The swinging armature of a telegraph relay turns on this piece, half a degree or so at a time, for millions of signals. Datum: the middle of the axis of rotation.
- Bearings: two screws with 60° conical cups, 1.965 mm wide at the mouth, relieved by a 1 mm hole at the bottom. Their faces stand at ±26.6 mm, with 0.1 mm of end play in all.
- Armature: two flat steel legs, 7 mm wide and 2.28 mm thick, centred at ±19.5 mm. Their square ends must sit on the axis. They are soft soldered in at about 200 °C.
- Load: a careless 50 N push on the middle of the armature, 18 mm above the axis, puts 15 N sideways on each bearing.
- Room: 2.8 mm around the axis. A screw head below it, 7.5 mm from the middle, sets this limit.
- Friction must stay low without regular oiling.
- Quantity: 1,000 a year.

Low friction and long life call for small, hard points. I turn the spindle from O1 tool steel, harden it to 56 HRC and grind the cones. Tempering at 280 °C means that soldering at 200 °C does not soften it.

The body is 4.5 mm in diameter and 52 mm long, and clears the screw head below it by 0.55 mm. Each end carries a 60° cone that tapers from 2.6 to 0.6 mm. The blunt tip enters the cup's relief hole, so the flanks carry the load and the tip touches nothing. A 0.5 mm fillet at the cone's root avoids a sharp corner in hard steel.

Two slots, 2.38 mm wide, take the legs with 0.05 mm for solder on each side. Their bottoms are round, which suits hardening and also locates the legs: a 2.28 mm square end lodges in the curve exactly on the axis. About 1.4 mm of steel remains below each slot.

The part in CadQuery (millimetres):

```python
"""Spindle, stood on end: Z is the axis of rotation, with the origin at its middle. The slots open towards -X, which is up in the relay."""

from math import radians, sqrt, tan
import cadquery as cq

EDGE = 0.3
SOLDER_GAP = 0.05
SPINDLE_D, SPINDLE_L = 4.5, 52
CONE_D = 2.6
CONE_TIP = 0.6
CONE_ANGLE = 60
CONE_ROOT = 0.5
CONE_SLOPE = tan(radians(CONE_ANGLE / 2))
CONE_L = (CONE_D - CONE_TIP) / 2 / CONE_SLOPE
ARMATURE_T = 2.28
LEG_X = 19.5
LEG_W = 7
SLOT_W = ARMATURE_T + 2 * SOLDER_GAP                # round-bottomed slots in the spindle take the legs
SLOT_SEAT = sqrt(SLOT_W**2 - ARMATURE_T**2) / 2

cone = (
    cq.Workplane("XZ", origin=(0, 0, SPINDLE_L / 2))
    .polyline([(0, 0), (CONE_D / 2, 0), (CONE_TIP / 2, CONE_L), (0, CONE_L)])
    .close()
    .revolve(360, (0, 0, 0), (0, 1, 0))
)

slot_plane = cq.Workplane("YZ", origin=(-SLOT_SEAT, 0, LEG_X))
slot = slot_plane.slot2D(LEG_W + SLOT_W, SLOT_W, 90).extrude(-SPINDLE_D)

# half the slot's outline, turned about its long axis, makes the round bottom
r, h = SLOT_W / 2, LEG_W / 2
slot_bottom = (
    cq.Workplane("YZ", origin=(-SLOT_SEAT, 0, LEG_X))
    .moveTo(0, -h - r)
    .threePointArc((-r * sqrt(0.5), -h - r * sqrt(0.5)), (-r, -h))
    .lineTo(-r, h)
    .threePointArc((-r * sqrt(0.5), h + r * sqrt(0.5)), (0, h + r))
    .close()
    .revolve(360, (0, 0, 0), (0, 1, 0))
)

spindle = (
    cq.Workplane("XY")
    .circle(SPINDLE_D / 2)
    .extrude(SPINDLE_L / 2)
    .faces(">Z")
    .edges()
    .chamfer(EDGE)
    .union(cone)
    .edges(cq.selectors.RadiusNthSelector(1))       # the cone's root
    .fillet(CONE_ROOT)
    .cut(slot)
    .cut(slot_bottom)
    .mirror("XY", union=True)
)

result = spindle
```
